At the tip of each arm of a drone, a motor and its speed controller are joined on the bench and slid into a hollow pod as one unit. The part between them is wanted, 240 a year.

Datum: the motor's axis. "Inward" is toward the arm's root.

- Motor, on top: four M4 threads on a 30 mm circle, at 45° to the arm; air holes on a 50 mm circle. Screwed from below.
- Pod, underneath: four M3 screws come up on a 52 mm circle, at 45°.
- Controller, on top: 44 x 26 mm, its middle 81 mm inward. M2 screws 54 and 108 mm inward, 10.5 mm to opposite sides. It needs a heat sink under its whole base.
- Room in the pod: 71 mm across at the motor, 40 mm wide further in, ending 118 mm inward.
- Loads: 32 N upward, 0.9 N·m about the axis.

One flat plate can carry the motor and cool the controller, so I cut it by laser from 3 mm 6061 and tap it in a jig.

The load path is short. Each motor screw passes 8 N to a pod screw 11 mm further out, which bends a 10 mm strip of plate by about 0.09 N·m, or 6 MPa. The thickness is there to carry heat and to give the M3 threads 3 mm of hold.

A 66 mm disc leaves 2.5 mm all round in the pod. From it a tongue 30 mm wide runs 113 mm inward, so the controller's 26 mm base lies wholly on metal, with 5 mm beyond its last screw.

Four 12 mm vents lie under the motor's ring of air holes, between the screws, and a fifth is in the middle. Corners of 5 mm radius join tongue and disc.

CAD program (FreeCAD, mm):

```python
"""Motor mount. Motor base: four M4 on a 30 mm circle. The tongue is the speed controller's heat sink.

The motor's axis stands at x = 335, y = 0; inward is -x, and the underside lies on z = 0."""

import FreeCAD as App
import Part
from FreeCAD import Vector
from math import asin, cos, degrees, radians, sin

MOTOR_X = 335
SIDES = (1, -1)
CLEAR = {2: 2.4, 2.2: 2.6, 2.5: 2.9, 3: 3.4, 4: 4.5, 6: 6.6}  # clearance holes by screw size
MOUNT_T = 3
MOUNT_D = 66
MOUNT_TONGUE = 30
MOUNT_X = 222
MOUNT_SCREW_R = 26
MOUNT_VENT_R = 23
MOUNT_VENT_D = 12
MOTOR_SCREW_R = 15
ESC_X = 254
ESC_SCREW_AT = (27, 10.5)


def ring(radius, count=4, start=45):
    return [(radius * cos(radians(start + 360 * k / count)), radius * sin(radians(start + 360 * k / count))) for k in range(count)]


def arc(x, y, radius, start, end):
    return Part.makeCircle(radius, Vector(x, y, 0), Vector(0, 0, 1), start, end)


def mount_outline():
    r = 5
    half = MOUNT_TONGUE / 2
    # the fillets between tongue and disc touch both
    reach = MOUNT_D / 2 + r
    angle = asin((half + r) / reach)
    neck_x = MOTOR_X - reach * cos(angle)
    a = degrees(angle)
    return Part.Face(Part.Wire([
        arc(MOTOR_X, 0, MOUNT_D / 2, a - 180, 180 - a),
        arc(neck_x, half + r, r, -90, -a),
        Part.makeLine(Vector(neck_x, half, 0), Vector(MOUNT_X + r, half, 0)),
        arc(MOUNT_X + r, half - r, r, 90, 180),
        Part.makeLine(Vector(MOUNT_X, half - r, 0), Vector(MOUNT_X, r - half, 0)),
        arc(MOUNT_X + r, r - half, r, 180, 270),
        Part.makeLine(Vector(MOUNT_X + r, -half, 0), Vector(neck_x, -half, 0)),
        arc(neck_x, -half - r, r, a, 90),
    ]))


def holes(points, radius):
    return [Part.makeCylinder(radius, MOUNT_T + 2, Vector(x, y, -1)) for x, y in points]


MOUNT_VENTS = [(MOTOR_X + x, y) for x, y in [(0, 0), *ring(MOUNT_VENT_R, start=0)]]
ESC_SCREWS = [(ESC_X + s * ESC_SCREW_AT[0], s * ESC_SCREW_AT[1]) for s in SIDES]

mount = mount_outline().extrude(Vector(0, 0, MOUNT_T))
mount = mount.cut(
    holes(MOUNT_VENTS, MOUNT_VENT_D / 2)
    + holes([(MOTOR_X + x, y) for x, y in ring(MOTOR_SCREW_R)], CLEAR[4] / 2)
    + holes([(MOTOR_X + x, y) for x, y in ring(MOUNT_SCREW_R)], 1.5)
    + holes(ESC_SCREWS, 1)
)

result = mount
Part.show(result)
```
